Until a motor is wired up, this cap keeps dust and knocks off its power socket, goes on and comes off by hand without tools, and is then thrown away; 2,000 are needed a year. The socket is a metal sleeve with an M40 x 1.5 outside thread that stands 17 mm out from a 42 mm collar, with a 1 mm chamfer at its tip, and its longest contact pin ends 16 mm from the collar. The motor's flat top lies 27 mm below the socket's axis.

The cap should push over the thread and stay there, so it needs a soft plastic that stretches: LDPE, moulded in a plain two-plate tool with no thread to unscrew.

The bore is a cone with 1.2° of draft. At the mouth it is 40.1 mm and starts easily over the 40 mm crests. By 16 mm in, where the full thread ends, it is 39.4 mm and grips a full 40 mm crest with 0.6 mm, a stretch of 1.5 %. The draft that frees the part from the mould thus also makes the fit.

The thread's tolerance sets the grip. The crests of an M40 x 1.5 thread to the usual 6g measure 39.73 to 39.97 mm, so on the smallest a bore of 39.75 mm would be 0.02 mm loose, even before the 0.2 mm or so by which a moulded LDPE bore can vary. At 39.4 mm the loosest pair still grips with 0.13 mm. So tight a bore needs the steep cone: with 0.6° of draft its mouth would be only 39.7 mm, and tight from the start.

Walls are 1.5 mm. The cap is 24 mm long, with a 26 mm dimple, 3 mm deep, in its end. Under the dimple 2.5 mm is left to the sleeve's tip. A flange at the mouth, 50 mm across and 2 mm thick, gives fingers an edge to pull on and clears the motor's top by 2 mm.

The model, in CadQuery:

```python
"""Power cap. z = 0 is the mouth; the cone grips the crests of the coupling thread."""

from math import radians, tan
import cadquery as cq

LEAD = 0.5  # lead-in chamfer
SOCKET_THREAD = 40
SOCKET_L = 19
SOCKET_COLLAR_T = 2
CAP_L, CAP_FLANGE_D, CAP_FLANGE_T, CAP_WALL, CAP_DIMPLE_D, CAP_DIMPLE, CAP_DRAFT = 24, 50, 2, 1.5, 26, 3, 1.2
CAP_GRIP = 0.6  # the cap is stretched by so much over a full 40 mm crest; a 6g crest can be 0.27 smaller


def slope(length, angle):
    return length * tan(radians(angle))


def bore(z):
    return SOCKET_THREAD - CAP_GRIP + 2 * slope(SOCKET_L - 1 - SOCKET_COLLAR_T - z, CAP_DRAFT)


def skin(z):
    return bore(z) + 2 * CAP_WALL


floor = CAP_L - CAP_WALL
corners = [  # (diameter, z)
    (bore(0), 0),
    (CAP_FLANGE_D, 0),
    (CAP_FLANGE_D - 0.2, CAP_FLANGE_T),
    (skin(CAP_FLANGE_T), CAP_FLANGE_T),
    (skin(CAP_L), CAP_L),
    (CAP_DIMPLE_D, CAP_L),
    (CAP_DIMPLE_D - 1, CAP_L - CAP_DIMPLE),
    (0, CAP_L - CAP_DIMPLE),
    (0, floor - CAP_DIMPLE),
    (CAP_DIMPLE_D + 2, floor - CAP_DIMPLE),
    (CAP_DIMPLE_D + 3, floor),
    (bore(floor), floor),
]
cap = (
    cq.Workplane("XZ")
    .polyline([(d / 2, z) for d, z in corners])
    .close()
    .revolve(360, (0, 0, 0), (0, 1, 0))
)
cap = cap.faces(">Z").edges(cq.selectors.RadiusNthSelector(-1)).fillet(2)
cap = cap.faces("<Z").edges(cq.selectors.RadiusNthSelector(0)).chamfer(LEAD)

result = cap
```
